A drone's skid is clamped to its leg by an M4 × 25 hexagon screw, 7 mm across flats, and this part lets fingers turn that screw. It bears on the flat face of a clamping ear, in a clearance of 13.4 mm diameter round the screw's axis; measured from that face, the captive lock nut lies 9.5 to 14.5 mm deep, and the leg's neck beside the ear stands 10.5 mm proud. The skid's sleeve begins 33 mm from the screw's axis, and the part must turn all the way round. Allow 1 N m of torque, outdoors; 8,000 a year.

The handle has to pass over the neck, so the part is a tall hub with a blade at its top. The blade's underside lies 13 mm above the ear, 2.5 mm clear of the neck, and its tip reaches 26 mm from the axis, short of the sleeve.

Glass-filled nylon is stiff enough and moulds the hexagon directly. The screw's head sits in a 7.2 mm hexagonal pocket, 7.5 mm deep. Its seat is 9.5 mm above the ear, so the 25 mm screw ends 15.5 mm deep, 1 mm past the nut.

The hub is 12 mm at the top and tapers toward the ear. That leaves at least 1.6 mm of wall at the pocket's corners. At 1 N m a finger presses with about 42 N at 24 mm. The blade's waist, about 6.4 × 4 mm, then sees some 20 MPa.

The part in CadQuery (millimetres):

```python
"""Clamp lever."""

import math
import cadquery as cq

LOCK_NUT = {3: (5.5, 2.4, 4), 4: (7, 3.2, 5)}  # ISO 10511: flats, hexagon, height
DRAFT = 1
SLIGHT_DRAFT = 0.6
CORE_DRAFT = 3
LEVER_D = 12
LEVER_HUB = 17
LEVER_SEAT = 9.5
LEVER_L = 22
LEVER_T = 4


def inset(length, draft):
    """How far a drafted wall moves in over a length."""
    return length * math.tan(math.radians(draft))


def make_blade():
    """The blade, narrowing downwards from the top of the hub."""
    waist, end = LEVER_L / 2, LEVER_L + 4
    outline = cq.Wire.makePolygon(
        [cq.Vector(x, y, 0) for x, y in [(0, -5), (waist, -3.2), (end, -4.2), (end, 4.2), (waist, 3.2), (0, 5)]],
        close=True,
    )
    for x, radius in [(end, 3.5), (waist, 20)]:
        outline = outline.fillet2D(radius, [v for v in outline.Vertices() if abs(v.Center().x - x) < 1e-4])
    lower = outline.offset2D(-inset(LEVER_T, CORE_DRAFT), "intersection")[0]
    return cq.Solid.makeLoft(
        [outline.translate(cq.Vector(0, 0, LEVER_HUB)), lower.translate(cq.Vector(0, 0, LEVER_HUB - LEVER_T))],
        True,
    )


def make_clamp_lever():
    """Its hub bears on z = 0 and holds the clamp screw's hexagon head; the blade stands clear of the leg's neck, so that it turns all round."""
    hub = cq.Solid.makeCone(LEVER_D / 2 - inset(LEVER_HUB, 2 * DRAFT), LEVER_D / 2, LEVER_HUB)

    flats = LOCK_NUT[4][0] + 0.2
    depth = LEVER_HUB - LEVER_SEAT
    socket = (
        cq.Workplane("XY", origin=(0, 0, LEVER_SEAT))
        .polygon(6, (flats - 2 * inset(depth, SLIGHT_DRAFT)) * 2 / math.sqrt(3))
        .workplane(offset=depth)
        .polygon(6, flats * 2 / math.sqrt(3))
        .loft(ruled=True)
    )
    bore = cq.Solid.makeCone(4.4 / 2 - inset(LEVER_SEAT, SLIGHT_DRAFT), 4.4 / 2, LEVER_SEAT)

    return cq.Workplane(obj=hub).union(cq.Workplane(obj=make_blade())).cut(socket).cut(cq.Workplane(obj=bore))


result = make_clamp_lever()
```
